After a motor's stator is wound, each slot holds two coil sides of different phases, with up to 325 V between them and only a 2 mm lane free; this part goes in endways, keeps them apart and shuts the slot. Measured from the motor's axis, the mouth is 2.4 mm wide, the liner's lips end under it at about 28.8 mm, where the slot is 5.1 mm wide inside the liner, the coils begin at 29.8 mm, and the liner's bottom lies at 41.55 mm. The stack is 31.5 mm long, temperatures reach 155 °C, resin is poured in afterwards, and 72,000 are needed a year.

Two jobs in one slot suggest one T-shaped part, moulded in PPS-GF40 for the heat and the quantity. Separate strips for closing and for parting would double the handling of 18 slots.

The head is 4.8 mm wide and 0.8 mm thick. It lies between 28.85 and 29.65 mm from the axis, over the liner's lips and just short of the coils, so no wire can reach the mouth.

The stem is 1.5 mm thick at the head and tapers by 1° a side, which suits both the die and the 2 mm lane. It ends at 41.3 mm, 0.25 mm above the liner's bottom, so it parts the phases over the coils' full depth without jamming. The wedge is 39.5 mm long and stands out 4 mm at each end, which keeps the phases apart where they leave the stack.

CAD program (OpenSCAD, mm):

```openscad
// Slot wedge. A T that is pushed in after winding: its head shuts the slot over
// the liner's lips, and its stem parts the two phases. It runs along y; z = 0 is
// the head's face toward the mouth, 28.85 from the motor's axis, and z points
// away from that axis.

$fn = 96;

SHEETS = 90;
SHEET_T = 0.35;
STACK_L = SHEETS * SHEET_T;
WEDGE_FROM = 28.85;
WEDGE_W = 4.8;
WEDGE_T = 0.8;
WEDGE_STEM_T = 1.5;
WEDGE_TO = 41.3;
WEDGE_OVERHANG = 4;
WEDGE_L = STACK_L + 2 * WEDGE_OVERHANG;
WEDGE_TAPER = 1; // degrees, on all four sides of the stem

module stem() {
    h = WEDGE_TO - WEDGE_FROM - WEDGE_T;
    inset = h * tan(WEDGE_TAPER);
    linear_extrude(height = h,
                   scale = [1 - 2 * inset / WEDGE_STEM_T, 1 - 2 * inset / WEDGE_L])
        square([WEDGE_STEM_T, WEDGE_L], center = true);
}

module wedge() {
    union() {
        linear_extrude(height = WEDGE_T)
            square([WEDGE_W, WEDGE_L], center = true);
        translate([0, 0, WEDGE_T])
            stem();
    }
}

wedge();
```
